An eyeglass frame is sold with clear lenses, so that customers can see themselves while trying it on. An optician later replaces them. Design the left one; the right is its mirror image.

1. It sits in a closed plastic rim with a softly squared opening of about 50 × 40 mm, whose outline is supplied.
2. Round the opening runs a V groove, 120 degrees included and 0.7 mm deep. Its root follows a sphere of 131 mm radius.
3. The rim is made about 0.6% small. Warmed, it stretches over the lens and then closes on it. Nothing else holds the lens.
4. Boxed size over the edge: 51 mm wide within 0.5 mm, at least 36 mm high.
5. It must not rattle, turn or drop out cold, and no mark of its making may show.
6. It sees only handling and cleaning.

We need 20,000 left lenses a year, at low cost.

Clear, cheap and short-lived points to acrylic. At 20,000 a year for each hand, a mould beats curving and edging sheet, because it gives the sphere and the bevel in one shot.

The wall is an even 2 mm, between spheres of 132 and 130 mm radius, so it cools evenly and follows the groove. The edge is a 120 degree V matching the groove's flanks. Its tip is blunted at 0.6 mm, which leaves 0.1 mm to the groove's root, so the flanks do the locating. The mould parts on this ridge, and the flanks serve as draft.

To come out, the lens must stretch the rim by 2π × 0.6 = 3.8 mm on 154 mm, or 2.4%. The squared outline keeps it from turning.

The gate sits on a flat at the upper outer corner, 0.5 mm below the ridge, where the rim hides its trimmed stub. The price is local: at the flat the lens enters the groove by as little as 0.1 mm.

CAD program (FreeCAD, mm):

```python
"""Lens left."""

import FreeCAD as App
import Part
from FreeCAD import Vector
from math import cos, radians, sin, sqrt, tan

EYE = [(9.6, 7.5), (10.7, 12.7), (14.4, 16.5), (20, 18.4), (27, 19.5), (36, 19.9), (46, 19.2), (53, 17.5), (57.5, 14.5), (59.1, 10),
       (59.4, 3.5), (58.3, -6), (55.5, -13.8), (52, -17.4), (46, -19.4), (38.5, -19.9), (30, -19.2), (22, -16.8), (16, -11.8), (12, -4), (10.2, 2)]
RIM_T = 4.5
END_T = 6.8
WRAP, CROWN = 3, 2.8  # each rim is pressed to its lens's curve: turned back by this angle, its middle so far out of the flat
LENS_W, LENS_GAP = 51, 18
LENS_R, LENS_T, LENS_SINK = 131, 2, 2  # its middle lies so far behind the face
GROOVE, BEAD, FLANK = 0.7, 0.6, 30  # depth in the rim, blunted height on the lens
GATE_TURN, GATE_SINK = 30, 0.5  # a flat on the ridge at the upper outer corner keeps the gate's vestige off the groove
LENS_X, FACE_R = (LENS_W + LENS_GAP) / 2, LENS_R + LENS_SINK
CENTRE = Vector(LENS_X - FACE_R * sin(radians(WRAP)), 0, CROWN - FACE_R * cos(radians(WRAP)))  # of the left lens's curve, and of its rim's


def face_z(x, y=0, below=0):
    return CENTRE.z + sqrt((FACE_R - below) ** 2 - (abs(x) - CENTRE.x) ** 2 - y * y)


def eye_curve():
    curve = Part.BSplineCurve()
    curve.interpolate(Points=[Vector(x, y, 0) for x, y in EYE], PeriodicFlag=True)
    return curve.toShape()


def eye_ring(out, lift=0, count=72):
    """Points round the left eye, so far out from its opening and so far before the root of its groove."""
    eye, points = eye_curve(), []
    length = eye.Length
    for k in range(count):
        u = eye.getParameterByLength(length * k / count)
        at, outward = eye.valueAt(u), eye.tangentAt(u).cross(Vector(0, 0, -1))
        root = at + outward * GROOVE
        points.append(at + outward * out + Vector(0, 0, face_z(root.x, root.y, LENS_SINK) + lift))
    return points


def ring_wire(points):
    curve = Part.BSplineCurve()
    curve.interpolate(Points=points, PeriodicFlag=True, Parameters=[float(k) for k in range(len(points) + 1)])
    return Part.Wire([curve.toShape()])


def bevel_body(depth, blunt):
    """All that lies inside a V of this depth round the left eye, blunted at a lesser height."""
    rings = [eye_ring(out, way * (depth - out) / tan(radians(FLANK))) for out, way in [(-1, 1), (blunt, 1), (blunt, -1), (-1, -1)]]
    rings = [[Vector(p.x, p.y, RIM_T) for p in rings[0]], *rings, [Vector(p.x, p.y, -2 * END_T) for p in rings[0]]]
    return Part.makeLoft([ring_wire(r) for r in rings], True, True)


def lens_ball(offset):
    ball = Part.makeSphere(LENS_R + offset)
    ball.Placement = App.Placement(CENTRE, App.Rotation(Vector(1, 0, 0), 90))
    return ball


def gate_flat():
    """The left lens's gate flat, facing outward, with its origin at the gate."""
    way = Vector(cos(radians(GATE_TURN)), sin(radians(GATE_TURN)), 0)
    gate = max(eye_ring(BEAD - GATE_SINK, count=360), key=way.dot)
    return App.Placement(gate, App.Rotation(Vector(0, 0, 1), GATE_TURN))


gate_block = Part.makeBox(10, 60, 60, Vector(0, -30, -30))
gate_block.Placement = gate_flat()

result = (
    bevel_body(GROOVE, BEAD)
    .common(lens_ball(LENS_T / 2))
    .cut(lens_ball(-LENS_T / 2))
    .cut(gate_block)
)
Part.show(result)
```
